Water for a window-washing drone's nozzle travels from a valve at the body to the tip of a long lance. This part is the pressure line inside the lance.

- At the rear it ends against the stop in a DIN 2353 10L cutting-ring fitting (datum, 0).
- At the front it ends on the floor of the nozzle holder's socket, at 1,480.5. The socket is 10.1 across and 9 deep, and the joint there must be permanent and tight.
- On the way it passes a guide with a 10.2 mm bore and must be able to slide in it. Other tubes carry most of its weight.
- 200 bar, 15 L/min, with detergent at times; lose no more than 2 bar.
- The lance overhangs the aircraft's nose, so mass counts.
- 120 a year.

The fitting sets the outside at 10 mm, and the two stops set the length at 1,480.5. Wall and material are left to choose.

With a 1 mm wall the bore is 8, and 200 bar gives 20 MPa x 8 / 2 = 80 MPa round the tube on average, and 20 x (25 + 16) / (25 - 16) = 91 at the bore. 304 yields at about 205, so that holds with a factor of 2.2. A 1.5 mm wall would add 0.14 kg to the 0.33, all of it out on the lance.

Flow is no problem: 0.25 L/s through 50 mm2 runs at 5 m/s and loses roughly half a bar over the length.

Stainless also settles the front joint. 304 can be welded to a holder of the same steel, and it stands water and detergent from inside. I ask for seamless tube, so that no seam lies under the cutting ring. The tube is sawn square to length and needs no threads or bends.

CAD program (CadQuery, mm):

```python
"""Lance liner."""

import cadquery as cq

ELBOW_FACE = 21
PORT_SEAL = (14, 18.7, 1.5)
CONE = (16, 1.5, 11, 7)  # DIN 2353 10L cutting-ring end: thread, pitch, length, the tube's depth in it
STANDPIPE = (19, 7, 26)
VALVE_LONG = 40
VALVE_SEAT = VALVE_LONG / 2 + CONE[2] - CONE[3]  # from its middle to the ends of both tubes
VALVE_X = ELBOW_FACE + PORT_SEAL[2] + STANDPIPE[2] + VALVE_SEAT
LINER_D, LINER_WALL, LINER_SOCKET = 10, 1, 9
HOLDER_X = (1568, 1639)
LINER_X = (VALVE_X + VALVE_SEAT, HOLDER_X[0] + LINER_SOCKET)

liner = (
    cq.Workplane("XY")
    .circle(LINER_D / 2)
    .circle(LINER_D / 2 - LINER_WALL)
    .extrude(LINER_X[1] - LINER_X[0])
)

result = liner
```
